An air cylinder on top of a sander's head lifts a roller to tighten the abrasive belt. This is its body.

Datum: the vertical axis at the top of the head's beam, a square tube of 152 mm with 6.35 mm walls and a 70.1 mm hole in its top.

- Force: at least 2,200 N upward at 4.8 bar; supply up to 6 bar.
- Ram: its tail, 45 mm thick, passes down through the body, which must seal and guide it.
- Stroke 38 mm. Piston 22 mm high; cap spigot and buffer take 10 mm of the bore.
- The cap is 17 mm thick above the body, and a moving cradle comes down to 128 mm.
- Two G1/4 connections, for a hose and a pressure switch, on opposite sides.
- 300 a year.

The tail takes area from the piston, so 2,200 N at 0.48 MPa needs a bore of at least 89 mm. I take 90 mm: 4,771 mm² × 0.48 = 2,290 N. Piston, stroke, spigot and buffer add up to 70 mm of bore. With a 30 mm floor for the air passages the body is 100 mm high, and 117 mm with its cap.

A boss 80 mm long reaches down into the hollow beam and guides the tail, where it costs no height.

Grey iron suits the shape, is a good running surface, and 300 a year pay for a pattern and core. Bore, tail hole and seal groove are machined in one chucking, so they share an axis.

Four 9 mm holes take long screws through cap and body into the beam. They leave 8.5 mm of wall to the bore; at 6 bar it sees 0.6 × 45 / 8.5 = 3 MPa.

CAD program (FreeCAD, mm):

```python
"""Tension cylinder. Air under the piston lifts the ram; the long tail, inside the beam, guides it."""

import math
import FreeCAD as App
import Part
from FreeCAD import Vector

CLEAR = {3: 3.4, 4: 4.5, 5: 5.5, 6: 6.6, 8: 9, 10: 11, 12: 13.5, 14: 15.5, 16: 17.5, 20: 22}  # ISO 273, medium
G14 = 13.16
SIDES = (-1, 1)
CYLINDER_D = 139
CYLINDER_H = 100
CYLINDER_PCD = 116
BORE = 90
BORE_FLOOR = 30
TAIL_BOSS = 70
RAM_TAIL = 45
TENSION_PORT_Z = 20
PORT_SEAT = 25


def polar(radius, degrees):
    return radius * math.cos(math.radians(degrees)), radius * math.sin(math.radians(degrees))


def circle(diameter, count=4, first=45):
    return [polar(diameter / 2, first + 360 * k / count) for k in range(count)]


def turned(corners):
    """Revolves an outline of (radius, length along the axis)."""
    points = [Vector(radius, 0, z) for radius, z in corners]
    face = Part.Face(Part.makePolygon(points + points[:1]))
    return face.revolve(Vector(0, 0, 0), Vector(0, 0, 1), 360)


r, seal = RAM_TAIL / 2, RAM_TAIL / 2 + 2.55
part = turned([(r, -80), (TAIL_BOSS / 2 - 1, -80), (TAIL_BOSS / 2, -79), (TAIL_BOSS / 2, 0), (CYLINDER_D / 2, 0), (CYLINDER_D / 2, CYLINDER_H), (BORE / 2 + 1, CYLINDER_H), (BORE / 2, CYLINDER_H - 2),
               (BORE / 2, BORE_FLOOR), (r, BORE_FLOOR), (r, 16.8), (seal, 16.8), (seal, 13.2), (r, 13.2)])

holes = [Part.makeCylinder(CLEAR[8] / 2, CYLINDER_H, Vector(x, y, 0)) for x, y in circle(CYLINDER_PCD)]
for s in SIDES:  # G1/4 ports for the hose and the pressure switch
    for diameter, deep in ((PORT_SEAT, 1), (G14, 14), (11.8, 17), (6, 34.5)):
        outside = Vector(s * (CYLINDER_D / 2 + deep), 0, TENSION_PORT_Z)
        holes.append(Part.makeCylinder(diameter / 2, 2 * deep, outside, Vector(-s, 0, 0)))
    holes.append(Part.makeCylinder(5 / 2, BORE_FLOOR - TENSION_PORT_Z, Vector(s * 39, 0, TENSION_PORT_Z)))

for hole in holes:
    part = part.cut(hole)

result = part.removeSplitter()
Part.show(result)
```
